Across a guard panel with a viewing window runs a horizontal member that carries the lower edge of a plastic welding screen on its inner face and the upper edge of a steel sheet below it. It fits between two uprights of 35 mm square tube that stand 580 mm apart; from either upright, both screen and sheet have their M5 screws at 85 mm, the screen's level into the inner face and the sheet's upward into the underside, each on the face's centre line. Visitors lean on it with up to 500 N, the panel is welded and then powder coated, and we build 60 a year.

Using the same 35 mm tube as the uprights keeps all faces flush, so screen and sheet lie flat. It is S235 with a 2.5 mm wall, sawn square to 580 mm and welded in at both ends.

A person's 500 N at mid-span gives 500 x 580 / 4 = 72 N m, or about 23 MPa.

A 2.5 mm wall is too thin for an M5 thread that is used again and again. Four Ø7 holes take blind rivet nuts instead: two in the inner face and two in the underside, 85 and 495 mm from one end. They are drilled in a jig before welding and masked from the coat, and the nuts go in last.

The same holes vent the tube, which its end welds would otherwise seal.

CAD program (CadQuery, mm):

```python
"""Window sill."""

import cadquery as cq

RIVET_HOLE = {4: 6, 5: 7, 6: 9}
FRAME = 35
FRAME_T = 2.5
FRAME_R = 4
WINDOW_W = 650
TRAY_SCREWS = 120


def tube(section, length):
    """Square tube along x from 0."""
    size, wall, r = section
    inner = size - 2 * wall
    bore = cq.Workplane().box(length, inner, inner, centered=(False, True, True)).edges("|X").fillet(r - wall)
    return cq.Workplane().box(length, size, size, centered=(False, True, True)).edges("|X").fillet(r).cut(bore)


FRAME_TUBE = (FRAME, FRAME_T, FRAME_R)

width = WINDOW_W
holes = [(x - FRAME, 0) for x in (TRAY_SCREWS, width - TRAY_SCREWS)]
depth = FRAME_T + 0.5

# tray nuts, each through one wall
nuts_y = cq.Workplane("XZ", origin=(0, -FRAME / 2, 0)).pushPoints(holes).circle(RIVET_HOLE[5] / 2).extrude(-depth)
nuts_z = cq.Workplane("XY", origin=(0, 0, -FRAME / 2)).pushPoints(holes).circle(RIVET_HOLE[5] / 2).extrude(depth)

result = tube(FRAME_TUBE, width - 2 * FRAME).cut(nuts_y).cut(nuts_z)
```
